Closing piece for the aileron servo in a drone's left wing. Origin on the servo's shaft: x aft, y down out of the wing, z outboard. The opening in the wing's flat underside runs from x -19.3 to 31.3 and z -42.3 to 12.3, with 4.3 mm corners. The underside is at y 7, and the servo and its surrounding ledge end at y 5. The ledge has M2 threads at x -14 and 26.5, z -37 and -8, for countersunk screws with 4.5 mm heads. It is a printed part, so their places scatter by some tenths. A 14 mm arm points out of the wing and swings about 25° each way. Its ball joint is 7.5 mm across, centred at z 4, and its 3.8 mm shank points aft, ending 16 mm from the ball's centre. A 2 mm rod screws into the shank and runs on aft: it goes in after the piece is on, and out before the piece comes off. The piece must shed air and grit, and come off for service. We need 120 a year.

The cover has to be flush, yet make room for an arm that stands well out of the wing. I sinter it in PA12, which gives a thin bulge on a flat plate without tooling.

The plate is 50 x 54 mm and 2 mm thick, filling the step from ledge to skin, with 0.3 mm free all round. Over the arm stands a blister with an elliptical profile, 44 mm long and 13.8 wide, rising 13.5 mm. Its wall is 1.1 mm. The ball joint reaches y 17.8, and the hollow goes to 19.4. At the rear a slot 5.2 mm wide, from y 10.5 to 17.6, lets the rod out and follows its rise and fall.

Screw holes are 2.6 mm, so each screw can sit 0.3 mm off centre without jamming at the shank. The head needs the same room: in a countersink only 4.5 mm wide at the plate's face, a head 0.3 mm off centre stands 0.3 mm proud. So the countersink is 5.1 mm wide at the face. A centred head lies 0.3 mm below the face, and one 0.3 mm off centre is flush. That still leaves 1.95 mm to the plate's edge.

The model, in build123d:

```python
"""Left wing cover. Drawn with y down out of the wing, then mirrored for the left side: in the finished solid y points up into the wing, and the outer face is at y -7."""

from build123d import *

LEFT, RIGHT = SIDES = (-1, 1)
UP, DOWN = (Align.CENTER, Align.CENTER, Align.MIN), (Align.CENTER, Align.CENTER, Align.MAX)
SERVO = (-8, 22, 5, -36.5, -3)  # from x, to x, half thickness, from z, to z
SERVO_COVER, COVER_CORNER, COVER_SEAT = (-19, 31, -42, 12), 4, 7
COVER_SCREWS = [(x, z) for x in (-14, 26.5) for z in (-37, -8)]
COVER_HOLE, COVER_RECESS = 2.6, 5.1  # ISO 273 coarse for M2, and the countersink's width at the skin: as much room round an ISO 10642 head as round the shank
LINK_Z = 4


def block(x0, x1, y0, y1, z0, z1):
    (x0, x1), (y0, y1), (z0, z1) = sorted((x0, x1)), sorted((y0, y1)), sorted((z0, z1))
    return Solid.make_box(x1 - x0, y1 - y0, z1 - z0, Plane((x0, y0, z0)))


def frame(origin, z=(0, 0, 1), x=None):
    return Plane(origin, x_dir=x or ((0, 1, 0) if abs(Vector(z).normalized().X) > 0.9 else (Vector(1, 0, 0) - Vector(z).normalized() * Vector(z).normalized().X)), z_dir=z).location


def cover_prism(grow=0, y0=0):
    x0, x1, z0, z1 = SERVO_COVER
    with BuildPart() as prism:
        with BuildSketch(Plane.XZ.offset(-y0)):
            with Locations(((x0 + x1) / 2, (z0 + z1) / 2)):
                RectangleRounded(x1 - x0 + 2 * grow, z1 - z0 + 2 * grow, COVER_CORNER + grow)
        extrude(amount=y0 - 14)
    return prism.part.solid()


def servo_cover(skin):
    """A flush cover with a blister over the servo arm. skin: the outer body, in the servo's frame."""
    with BuildPart() as blister:
        with BuildSketch(Plane.XY.offset(-3.8)), Locations((4, COVER_SEAT)):
            Ellipse(22, 13.5)
        extrude(amount=13.8)
        fillet(blister.edges().filter_by(Axis.Z, reverse=True), 2.6)
        add(block(-30, 40, -20, SERVO[2], -20, 20), mode=Mode.SUBTRACT)
    with BuildPart() as hollow:
        with BuildSketch(Plane.XY.offset(-2.7)), Locations((4, COVER_SEAT)):
            Ellipse(20.9, 12.4)
        extrude(amount=11.6)
        fillet(hollow.edges().filter_by(Axis.Z, reverse=True), 1.5)
    with BuildPart() as cover:
        add(skin & cover_prism(0, SERVO[2]))
        add(blister.part)
        add([hollow.part, block(8, 40, 10.5, 17.6, LINK_Z - 2.6, LINK_Z + 2.6)], mode=Mode.SUBTRACT)
        with Locations(*[frame((x, COVER_SEAT, z), (0, 1, 0)) for x, z in COVER_SCREWS]):
            Cylinder(COVER_RECESS / 2, 5, align=UP, mode=Mode.SUBTRACT)
            Cone(COVER_HOLE / 2, COVER_RECESS / 2, (COVER_RECESS - COVER_HOLE) / 2, align=DOWN, mode=Mode.SUBTRACT)
            Cylinder(COVER_HOLE / 2, 6, mode=Mode.SUBTRACT)
    return cover.part


side = LEFT
part = servo_cover(block(-50, 50, -20, COVER_SEAT, -60, 60))
side = side

result = part if side > 0 else mirror(part, Plane.XZ)
```
